A cutter spindle of 30 mm diameter turns at 3,600 rpm in two sealed bearings, 30 × 62 × 16 mm. Their outer faces are flush with the ends of a 46 mm long housing, and their inner rings are 40 mm across the rim. The inner rings and whatever lies between them are clamped together by one M10 bolt with about 27 kN. The housing's two shoulders for the outer rings are 13.8 mm apart, and the outer rings are free to slide. Design the piece that keeps the inner rings apart, without touching seals or housing. 600 a year.

Two 16 mm bearings in 46 mm leave 14 mm, so that is the length. It exceeds the 13.8 mm between the housing's shoulders by 0.2 mm. The clamping force therefore runs through the inner rings and this spacer, and one outer ring keeps a little float for heat instead of loading the balls.

The outside is 38 mm, 1 mm inside the inner ring's rim all round, so the spacer can't rub on a seal. The bore is 30.2 mm and slides over the spindle. That leaves 418 mm² of steel, which the bolt loads to 27,000 / 418 = 65 MPa; C45 tube carries this with little shortening.

It is bored and faced on a lathe, since faces out of parallel would bend the spindle when the bolt is tightened. Thin zinc protects it.

CAD program (CadQuery, mm):

```python
"""Spindle spacer."""

import cadquery as cq

B6206 = (30, 62, 16, 40)
HOUSING_L = 46
SPINDLE_COLLAR = 38


def bush(bore, d, length):
    """A bush that hangs from z = 0."""
    return (
        cq.Workplane("XZ")
        .polyline([
            (bore / 2, -length),
            (d / 2 - 0.4, -length),
            (d / 2, 0.4 - length),
            (d / 2, 0),
            (bore / 2 + 0.4, 0),
            (bore / 2, -0.4),
        ])
        .close()
        .revolve(360, (0, 0, 0), (0, 1, 0))
    )


SPINDLE_SPACER = (B6206[0] + 0.2, SPINDLE_COLLAR, HOUSING_L - 2 * B6206[2])

result = bush(*SPINDLE_SPACER)
```
